The cup of a filter funnel holds the sample over a 47 mm membrane. Heights count from the membrane's top.

- Base: a 47.4 mm guide, up to +0.45 plus lead-in, centres the membrane. Outside it a cone widens from 50.4 mm at +1.25 to 58 mm at the deck, at −4.15. The cup may rest only on the membrane.
- Filter opening: 41 mm.
- Magnets: two half rings, 63 to 69 mm diameter, 8.5 mm high, undersides at −2.2, ends 3.75 mm from the centre plane. They pull 46 N and must be sealed in; a 1.2 mm ring closes them from below.
- Lid: 85.1 mm pilot; 3 mm O-ring on a 79.9 mm groove, 5 mm below the rim; skirt 9.5 mm deep.
- 500 mL below the skirt, level visible, marks every 50 mL.
- At most 140 mm high and 100 mm wide.
- 121 °C steam; 5,000 a year.

A visible level and repeated steam call for clear PPSU, injection moulded on a polished core. The wall is 2.2 mm and tapers 2.5° to release.

A straight tube on the 41 mm opening would need 379 mm for 500 mL. So the cup widens over a 16° bowl to a 90 mm rim at +124.5 mm, and holds about 512 mL below the skirt. At the O-ring the bore is 85.2 mm, which squeezes the ring about 12%. The rim has a 0.5 mm lead-in.

The sealing land is the end of a 47 mm spigot, 0.2 mm a side inside the guide. Round it hangs a collar with a 57.4 mm mouth that slides down the cone and centres the cup. It stops 0.55 mm above the deck, so all the pull goes into the membrane.

The magnet pocket opens downward, with ledges for the closing ring and ribs at the magnets' ends. Ten marks, 0.3 mm deep, are formed by one side split.

The model, in CadQuery:

```python
"""Cup. Z = 0 lies 4 mm below the membrane's top."""

from math import cos, pi, radians, tan
import cadquery as cq

DRAFT = 0.2  # rise of the collar's top towards the neck, and extra width of a rib at its root
RIB = 1.2
PLAY = 0.1
LEAD_IN = 0.5
ROOT = 0.4  # fillet in inside corners
MEMBRANE_R = 23.5
OPEN_R = 20.5
SEAT_H = 4
MOUTH_R = 28.7
RIM_R, CUP_H, CUP_TAPER, CUP_WALL = 45, 128.5, 2.5, 2.2
BOWL_Z, BOWL_RADIUS, BOWL_SLOPE = 22.5, 21, 16
NECK_R, NECK_BLEND = 23.8, 2.2
COLLAR_R, COLLAR_H, COLLAR_GAP = 37.5, 13, 0.4
CAPACITY, TICK_ML = 500, 50
TICK_LONG, TICK_SHORT, TICK_W, TICK_DEPTH = 14, 8, 0.6, 0.3  # lengths in degrees
MAGNET_R, MAGNET_H, MAGNET_GAP = 34.5, 8.5, 7.5
MAGNET_BORE_R = 31.5
MAGNET_BED = 0.5
MAGNET_END_PLAY = 0.2
POCKET_R, POCKET_IN_R = MAGNET_R + MAGNET_BED, MAGNET_BORE_R - MAGNET_BED
COLLAR_CLOSURE_T = 1.2
WELD_LEDGE = 1.2
CLOSURE_R, CLOSURE_IN_R = POCKET_R + WELD_LEDGE, POCKET_IN_R - WELD_LEDGE


def turned(*corners, arc=360):
    """A profile on XZ through corners (r, z) or (r, z, fillet radius), revolved about Z."""
    points = [c[:2] for c in corners]
    outline = cq.Sketch().polygon(points + points[:1])
    for r, z, radius in (c for c in corners if len(c) == 3):
        outline.reset().vertices(cq.selectors.NearestToPointSelector((r, z, 0))).fillet(radius)
    return cq.Workplane("XZ").placeSketch(outline.reset()).revolve(arc, (0, 0, 0), (0, 1, 0))


def cup_r(z):
    """Outside radius of the cup's wall, at height z."""
    return RIM_R - (CUP_H - z) * tan(radians(CUP_TAPER))


def bowl_z(r, wall=0):
    """Height of the bowl's floor at radius r, outside or one wall further in."""
    return BOWL_Z - (cup_r(BOWL_Z) - r) * tan(radians(BOWL_SLOPE)) + wall / cos(radians(BOWL_SLOPE))


def cup_room():
    """The room that the sample fills."""
    throat, corner = NECK_R - CUP_WALL, cup_r(BOWL_Z + CUP_WALL) - CUP_WALL
    return turned((0, SEAT_H), (OPEN_R, SEAT_H), (throat, bowl_z(throat, CUP_WALL), NECK_BLEND + CUP_WALL),
                  (corner, bowl_z(corner, CUP_WALL), BOWL_RADIUS - CUP_WALL), (RIM_R - CUP_WALL, CUP_H), (0, CUP_H))


def below(z):
    """Everything within the rim's radius, up to height z."""
    return cq.Workplane("XY").circle(RIM_R).extrude(z)


def level(room, ml):
    """Height to which so many millilitres fill the room."""
    z = CUP_H / 2
    for _ in range(5):
        z += (1000 * ml - room.intersect(below(z)).val().Volume()) / (pi * (cup_r(z) - CUP_WALL) ** 2)
    return z


ledge = COLLAR_GAP + COLLAR_CLOSURE_T
roof = ledge + MAGNET_H + MAGNET_END_PLAY
room = cup_room()

# The sealing land lies up inside the collar's mouth
cup = turned((0, SEAT_H), (MEMBRANE_R, SEAT_H, 0.3), (MEMBRANE_R + PLAY, roof, 1), (MOUTH_R - PLAY, roof, 1), (MOUTH_R, COLLAR_GAP, LEAD_IN),
             (CLOSURE_IN_R, COLLAR_GAP), (CLOSURE_IN_R, ledge), (POCKET_IN_R - PLAY, ledge),
             (POCKET_IN_R, roof, ROOT), (POCKET_R, roof, ROOT), (POCKET_R + PLAY, ledge), (CLOSURE_R, ledge),
             (CLOSURE_R, COLLAR_GAP), (COLLAR_R, COLLAR_GAP, 0.6), (COLLAR_R, COLLAR_H, 1.5), (NECK_R, COLLAR_H + DRAFT, 1.5),
             (NECK_R, bowl_z(NECK_R), NECK_BLEND), (cup_r(BOWL_Z), BOWL_Z, BOWL_RADIUS), (RIM_R, CUP_H), (0, CUP_H))
cup = cup.cut(room)

# Lead-in for the O-ring
cup = cup.faces(">Z").edges(cq.selectors.RadiusNthSelector(0)).chamfer(LEAD_IN)

# A rib at each end of each magnet keys it in the pocket
ribs = (
    cq.Workplane("XY", origin=(0, 0, roof))
    .rarray(MAGNET_GAP - 2 * MAGNET_BED - RIB - DRAFT, POCKET_IN_R + POCKET_R, 2, 2)
    .rect(RIB + DRAFT, CLOSURE_R - CLOSURE_IN_R)
    .extrude(ledge + LEAD_IN - roof, taper=0.7)
)
cup = cup.union(ribs)

# Graduations on the far wall
for ml in range(TICK_ML, CAPACITY + 1, TICK_ML):
    z = level(room, ml)
    r = cup.cut(below(z)).faces("<Z").val().BoundingBox().xmax
    arc = TICK_SHORT if ml % (2 * TICK_ML) else TICK_LONG
    tick = turned((r - TICK_DEPTH, z - TICK_W / 2), (r + 1, z - TICK_W), (r + 1, z + TICK_W), (r - TICK_DEPTH, z + TICK_W / 2), arc=arc)
    cup = cup.cut(tick.rotate((0, 0, 0), (0, 0, 1), 90 - arc / 2))

result = cup
```
